Please design the plate that joins an in-wheel drive to a robot's axle beam. Datum: the wheel's axis, and the motor housing's flange face; depths run inboard, in mm.

- Housing: flange 126 across, bore 85.05, four M5 screws from inboard at ±36, ±44.
- Beam end: 80 wide, 40 high, underside 54 above the axis, end face at depth 10. Four M6 screws from inboard at ±31, 62 and 86 up.
- Brake: 76 across, on a face at depth 12, three M4 screws on a 66 circle, one of them straight below the axis.
- Rotor bearing 28 × 8, from depth 0.7 to 8.7; the shaft goes through to the brake.
- Encoder reader, on the housing side: two M3 screws at ±9, 22 below the axis.
- Two motor leads, 6 and 4 thick, must get out sideways and be sealed.

The wheel's middle is 58 outboard of the flange. A kerb pushes it back with 4.2 kN. Road spray and salt. Yearly need: 80.

One plate has to line up housing, bearing, brake and beam, so I mill it from 6061 plate in two set-ups and anodise it with the seats masked.

It is a 126 mm disc, 12 thick, with an 80 mm wide neck up to the beam. A 3 mm spigot centres the housing, and the rotor bearing's seat is bored in line with it. The spigot also thickens the middle to 15 mm, which gives the brake's blind M4 threads their depth.

Where the beam's end bears, the plate is cut back by 2 mm. This leaves a ledge under the beam, so the robot's weight rests on metal and not on the screws.

The leads leave through a groove 7 mm wide, 34 above the axis. Only 3.5 mm is left behind it, but the housing's flange, screwed on above and below, bridges it. The kerb twists the neck with 4.2 kN × 63 mm = 265 N m: about 110 MPa of shear in the 80 × 10 left above the ledge, of some 160.

The part in CadQuery (millimetres):

```python
"""Upright. z runs outboard along the wheel's axis from the wheel's middle, so the housing's flange face lies at z = -58; y points up."""

import math
import cadquery as cq

TYRE_D = 200
AXLE_Z = TYRE_D / 2
ROTOR_SEAT, ROTOR_SEAT_FLOOR = 28.02, -67  # the bearing's outer ring slides in, on retaining compound, with 0.3 to spare
UPRIGHT_Z, UPRIGHT_D, UPRIGHT_SPIGOT, UPRIGHT_LEDGE = (-70, -58), 126, 3, 2
HOUSING_INSIDE = [(85.05, -58, 0), (83, 0, 7), (ROTOR_SEAT, 7, 15), (24, 15, 17)]
HOUSING_SCREW_PITCH = (72, 88)
WIREWAY_Y = 34
WIREWAY_W = 7
WIREWAY_FLOOR = -66.5
BRAKE_CIRCLE = 66
ENCODER_Y = -22
ENCODER_PITCH = 18
BEAM = 40
BEAM_Z = 174
BEAM_FLANGE = (80, 10)
BEAM_SCREW_PITCH = (62, 24)
BEAM_TOP = BEAM_Z + BEAM / 2
CORE = {3: 2.5, 4: 3.3, 5: 4.2, 6: 5}
CLEAR = {3: 3.4, 4: 4.5, 5: 5.5, 6: 6.6}
SIDES = (1, -1)


def polar(r, degrees):
    return r * math.cos(math.radians(degrees)), r * math.sin(math.radians(degrees))


def ring_of(diameter, count, start=0):
    return [polar(diameter / 2, start + 360 * k / count) for k in range(count)]


def corners(a, b):
    """The corners of a rectangle a by b about the origin; two points if one side is 0."""
    return list(dict.fromkeys((x * a / 2, y * b / 2) for x in SIDES for y in SIDES))


def tapped_hole(d, depth):
    """A blind thread from z = 0 down, with three pitches of core hole under it."""
    core = cq.Workplane("XY").circle(CORE[d] / 2).extrude(-(depth + 3 * (d - CORE[d])))
    return cq.Workplane("XY").circle(d / 2).extrude(-depth).union(core)


HOUSING_SCREWS = corners(*HOUSING_SCREW_PITCH)
BRAKE_SCREWS = ring_of(BRAKE_CIRCLE, 3, 30)
ENCODER_SCREWS = [(x, ENCODER_Y) for x, _ in corners(ENCODER_PITCH, 0)]
UPRIGHT_SCREWS = [(x, y + BEAM_Z - AXLE_Z) for x, y in corners(*BEAM_SCREW_PITCH)]
BRAKE_THREAD = 9.5
ENCODER_THREAD = 8

SPIGOT_D = HOUSING_INSIDE[0][0] - 0.05

back, face = UPRIGHT_Z
flange = cq.Workplane("XY", origin=(0, 0, back)).box(
    BEAM_FLANGE[0], BEAM_TOP - AXLE_Z, face - back, centered=(True, False, False)
)
spigot = cq.Workplane("XY", origin=(0, 0, face)).circle(SPIGOT_D / 2).extrude(UPRIGHT_SPIGOT)
wireway = cq.Workplane("XY", origin=(0, WIREWAY_Y, WIREWAY_FLOOR)).box(
    UPRIGHT_D, WIREWAY_W, 20, centered=(True, True, False)
)
# the beam sits on this ledge
ledge = cq.Workplane("XY", origin=(0, BEAM_Z - BEAM / 2 - AXLE_Z, back)).box(
    UPRIGHT_D, 2 * BEAM, UPRIGHT_LEDGE, centered=(True, False, False)
)

upright = (
    cq.Workplane("XY", origin=(0, 0, back))
    .circle(UPRIGHT_D / 2)
    .extrude(face - back)
    .union(flange)
)
upright = upright.edges("|Z").edges(">>Y[-2]").fillet(10)
upright = upright.edges("|Z").edges(">Y").fillet(4)
upright = upright.union(spigot).faces(">Z").edges().chamfer(0.4)
upright = (
    upright.faces(">Z")
    .workplane(origin=(0, 0, 0))
    .cboreHole(HOUSING_INSIDE[-1][0], ROTOR_SEAT, face + UPRIGHT_SPIGOT - ROTOR_SEAT_FLOOR)
)
for places, d in ((UPRIGHT_SCREWS, 6), (HOUSING_SCREWS, CLEAR[5])):  # M6 for the beam
    upright = upright.faces(">Z").workplane(origin=(0, 0, 0)).pushPoints(places).hole(d)
upright = upright.cut(wireway).cut(ledge)

brake_hole = tapped_hole(4, BRAKE_THREAD).rotate((0, 0, 0), (1, 0, 0), 180)
for x, y in BRAKE_SCREWS:
    upright = upright.cut(brake_hole.translate((x, y, back)))
encoder_hole = tapped_hole(3, ENCODER_THREAD)
for x, y in ENCODER_SCREWS:
    upright = upright.cut(encoder_hole.translate((x, y, face + UPRIGHT_SPIGOT)))

result = upright
```
